When a robot mower is picked up, each leg must sink 5 mm to trip a switch. This part carries the leg's two bearings and does the sinking, in a greased 42 mm bore cast in aluminium. The bore is 39 mm deep from its floor to the plate that closes it, and both ends are the stops. A groove down the bore's wall lets the air out from under the part as it sinks.

The bearings are 20 × 37 × 9 mm. A 16 mm spacer with a 33.4 mm collar sits between their inner rings. The bearings must not turn or walk in their seats.

On the ground, a side force of up to 134 N acts at the tyre, about 197 mm below the part's middle. In the air there is only the leg's own 19 N, acting up to 40 mm off the axis, and it has to fall without sticking. Four per mower, 8,000 a year.

A drop of 5 mm in a 39 mm bore fixes the length at 34 mm. The question is whether that is long enough not to jam. A slider sticks when its load acts further off the axis than its length over twice the friction: 34 / (2 × 0.15) = 113 mm. The leg hangs at 40, so it falls.

On the ground, 134 N at 197 mm is 26 N m. Spread over 34 mm of a 42 mm bore, that peaks at about 3.3 MPa, which a greased hard surface bears.

It is turned from 6061-T6 tube and hard anodised where it slides, since bare aluminium would gall in a cast aluminium bore. The outside is 41.92 mm, for 0.08 of play. A seat 9 mm deep at each end is 0.02 undersize, so the bearings press in. Between them a 34 mm bore leaves a 16 mm shoulder, equal to the spacer, and clears its collar. Small chamfers help it into the bore.

The model, in CadQuery:

```python
"""Bearing sleeve. Holds both bearings of a spindle, and slides in the beam, greased: up against the motor plate on the ground, down onto the bore's floor in the air."""

import cadquery as cq

DROP = 5  # each leg sinks this far when the mower is lifted
PRESS = 0.02  # undersize of a seat in metal
BEAM_TOP = 214
TOWER_FLOOR = 175
TOWER_BORE = 42
SLEEVE_PLAY = 0.08
SLEEVE_BORE = 34
SLEEVE_EDGE = 0.3
BEARING_Z = TOWER_FLOOR + DROP
BEARING_OD = 37
BEARING_W = 9

SLEEVE_L, SLEEVE_R, SLEEVE_SEAT_R = BEAM_TOP - BEARING_Z, (TOWER_BORE - SLEEVE_PLAY) / 2, (BEARING_OD - PRESS) / 2

sleeve = (
    cq.Workplane("XY")
    .circle(SLEEVE_R)
    .circle(SLEEVE_BORE / 2)
    .extrude(SLEEVE_L)
    # 6904 bearings
    .faces("<Z")
    .workplane()
    .circle(SLEEVE_SEAT_R)
    .cutBlind(-BEARING_W)
    .faces(">Z")
    .workplane()
    .circle(SLEEVE_SEAT_R)
    .cutBlind(-BEARING_W)
    .faces("<Z or >Z")
    .edges()
    .chamfer(SLEEVE_EDGE)
)

result = sleeve
```
